This cover keeps hands and dust off the electronics on top of a robot's frame. The origin is on the floor midway between the drive wheels, with y rearward. The controller's top is at 352 mm and a tray above begins at 378 mm. Four posts with M5 threads in their tops, 363.5 mm up, stand at x ±30, y −80 and 135. Four 30 mm square towers rise through the cover at x ±142, y −126 and 217. Fenders occupy x beyond ±200 from y −80 to 137. A cable bundle needs a 34 mm grommet hole at x 0, y 172, and a 37 mm charging socket comes up near x −177, y 262. A service panel at y 232, between x ±120, and the battery door below it, whose top is at 310 mm, must stay open from behind. Ten a year are wanted.

The cover is large and unloaded, and only ten are needed, so it is vacuum formed from ABS over one raised tool and trimmed on a router. The wall is 2.5 mm. Its flat top is at 366 mm, so the underside rests on the posts, 11 mm over the controller, and 12 mm remain under the tray.

Sloping facets fall from the roof to a lower edge at 278 mm. They stiffen the sheet, and every side wall leans at least 5° for release. Outer edges have a 10 mm radius, and those of the two scoops in the front have 4 mm.

All openings are cut from above. The tower holes are 38 mm square with 8 mm corner radii, 4 mm clear of the towers' sides and 2.3 mm clear of their corners. Each side is cut back to x 178 between y −92 and 180 to pass the fenders. A notch from y 236 rearward leaves the service panel and the battery door open. The socket gets a 44 mm hole, and four 5.5 mm holes take the screws.

CAD program (FreeCAD, mm):

```python
"""Shroud."""

import math
import FreeCAD as App
import Part
from FreeCAD import Vector

SIDES = (1, -1)  # left, right
CLEAR = {2.5: 2.9, 3: 3.4, 4: 4.5, 5: 5.5, 6: 6.6, 8: 9}
MEDIUM = 4.76


def tan(a):
    return math.tan(math.radians(a))


FRAME_X = 122
BAY_END = 232
FRAME_OUT = FRAME_X + MEDIUM
TOWER = 30
TOWER_X = FRAME_OUT + TOWER / 2
TOWER_Y = (-126, BAY_END - TOWER / 2)
SOCKET_AT = (-168, 262, 304)
SHROUD_Z, SHROUD_TOP, SHROUD_WALL, SHROUD_EDGE, SHROUD_FRONT, SHROUD_LEAN, CREASE = 278, 366, 2.5, 10, -201, 8, 4
SHROUD_FACETS = [((0, 0, SHROUD_TOP), (0, 0, 1)), ((55, 0, SHROUD_TOP), (0.38, 0, 1)), ((0, -95, SHROUD_TOP), (0, -0.29, 1)), ((0, 195, SHROUD_TOP), (0, 0.33, 1)),
                 ((0, SHROUD_FRONT, SHROUD_Z), (0, -1, tan(SHROUD_LEAN))), ((130, SHROUD_FRONT, SHROUD_Z), (0.1, -1, tan(SHROUD_LEAN))), ((212, 0, SHROUD_Z), (1, 0, 0.12)), ((0, 302, SHROUD_Z), (0, 1, 0.2))]
SCOOP = [((78, -198, 296), (-1, 0, -0.1)), ((78, -198, 296), (0.38, 1, -0.6))]
WAIST_X, WAIST_Y = 178, (-92, 180)
PILLARS = [(s * 30, y) for y in (-80, 135) for s in SIDES]
HARNESS_HOLE, HARNESS_D, SOCKET_HOLE_X = (0, 172), 34, -177


def rounded(corners, r):
    """An upright prism through (x, y) corners, with its upright edges rounded."""
    points = [Vector(x, y, 0) for x, y in corners]
    prism = Part.Face(Part.makePolygon(points + points[:1])).extrude(Vector(0, 0, SHROUD_TOP + 1))
    return prism.makeFillet(r, [e for e in prism.Edges if e.BoundBox.ZLength > 1])


def rounded_rectangle(x, y, width, depth, r):
    """A rounded upright prism centred on (x, y)."""
    w, d = width / 2, depth / 2
    return rounded([(x - w, y - d), (x + w, y - d), (x + w, y + d), (x - w, y + d)], r)


def faceted(facets, edge, inset=0, mirrored=True):
    """A convex body bounded by flat facets, with its edges rounded; inset moves every face inward."""
    core = Part.makeBox(1200, 1200, 1200, Vector(-600, -600, -500))
    for (x, y, z), (a, b, c) in facets:
        for s in SIDES[:1 + (mirrored and a != 0)]:
            way = Vector(s * a, b, c).normalize()
            core = core.cut(Part.makeCylinder(3000, 3000, Vector(s * x, y, z) - way * edge, way))
    return core.Solids[0].makeOffsetShape(edge - inset, 0.0001, join=0)


def creases(body, above):
    """The edges over a height at which a body's faces meet at an angle."""
    found = []
    for edge in body.Edges:
        pair = body.ancestorsOfType(edge, Part.Face)
        if len(pair) != 2 or edge.Length <= 0.01:
            continue
        at = edge.valueAt(edge.getParameterByLength(edge.Length / 2))
        if at.z <= above:
            continue
        a, b = [face.normalAt(*face.Surface.parameter(at)) for face in pair]
        if math.degrees(a.getAngle(b)) > 3:
            found.append(edge)
    return found


def shroud_body(inset):
    scoop = faceted(SCOOP, 4, -inset, mirrored=False)
    body = faceted(SHROUD_FACETS + [((0, 0, SHROUD_Z - 30), (0, 0, -1))], SHROUD_EDGE, inset)
    body = body.cut([scoop, scoop.mirror(Vector(0, 0, 0), Vector(1, 0, 0))])
    return body.makeFillet(CREASE - inset, creases(body, SHROUD_Z))


def shroud_openings():
    openings = [rounded_rectangle(side * (WAIST_X + 30), sum(WAIST_Y) / 2, 60, WAIST_Y[1] - WAIST_Y[0], 20) for side in SIDES]
    openings += [rounded_rectangle(side * TOWER_X, y, TOWER + 8, TOWER + 8, 8) for side in SIDES for y in TOWER_Y]
    openings.append(Part.makeCylinder(HARNESS_D / 2, SHROUD_TOP + 1, Vector(*HARNESS_HOLE, 0)))
    openings.append(Part.makeCylinder(22, SHROUD_TOP + 1, Vector(SOCKET_HOLE_X, SOCKET_AT[1], 0)))
    return openings


def shroud_notch():
    """It leaves the service panel and the battery door open from behind."""
    return rounded([(-FRAME_X + 6, BAY_END + 4), (FRAME_X - 6, BAY_END + 4), (FRAME_X + 8, 330), (-FRAME_X - 8, 330)], 8)


shroud = shroud_body(0).cut(shroud_body(SHROUD_WALL))
shroud = shroud.common(Part.makeBox(1200, 1200, 1200, Vector(-600, -600, SHROUD_Z)))
holes = [Part.makeCylinder(CLEAR[5] / 2, SHROUD_TOP + 1, Vector(x, y, 0)) for x, y in PILLARS]
result = shroud.cut(shroud_openings() + [shroud_notch()] + holes)
Part.show(result)
```
